Under the 8 mm hexagon head of a pivot bolt in small pruning shears, something must spread the head's hold over the blade, which swings 34° beneath it at every cut. A stem wedges the two cutting plates apart, and the blade then tries to tilt on the bolt. The bolt's shoulder is 6.7 mm in diameter and 6.0 mm long; it passes through this part and the 2.8 mm blade, and must end at least 0.5 mm short of the outer face of a second 2.8 mm plate. The nearest raised neighbour stands about 14 mm from the bolt's axis. It gets wet and sappy, and fingers pass over it. The yearly need is 100,000.

Alone, the head would hold the blade only out to about 4 mm from the axis. A plain steel ring 14 mm across carries that out to 7 mm, or 6.3 mm where the blade's bevel begins, so the blade has a wider base against tilting.

The 7.0 mm hole clears the shoulder by 0.3 mm, which leaves the side load to the blade's own bore. The thickness has a lower limit: under 0.9 mm, the shoulder would come within 0.5 mm of the second plate's outer face. At 1.2 mm it ends 0.8 mm inside.

I blank it from DC01 strip in a compound die, which cuts hole and rim in one stroke; the 3.5 mm rim is well wider than the thickness, as the punch needs. The outer top edge is rounded to 0.4 mm for the fingers, and the ring is tumbled and zinc plated with a yellow passivation.

The model, in FreeCAD:

```python
"""Front washer."""

import FreeCAD as App
import Part
from FreeCAD import Vector

BORE = 6.8
WASHER_D, WASHER_T = 14, 1.2
WASHER_HOLE = BORE + 0.2


def ring(outside, hole, thickness):
    disc = Part.makeCylinder(outside / 2, thickness)
    return disc.cut(Part.makeCylinder(hole / 2, thickness + 2, Vector(0, 0, -1)))


washer = ring(WASHER_D, WASHER_HOLE, WASHER_T)
top_edges = [e for e in washer.Edges if e.CenterOfMass.z > WASHER_T - 0.01]
outer_edge = max(top_edges, key=lambda e: e.Length)
result = washer.makeFillet(0.4, [outer_edge])

Part.show(result)
```
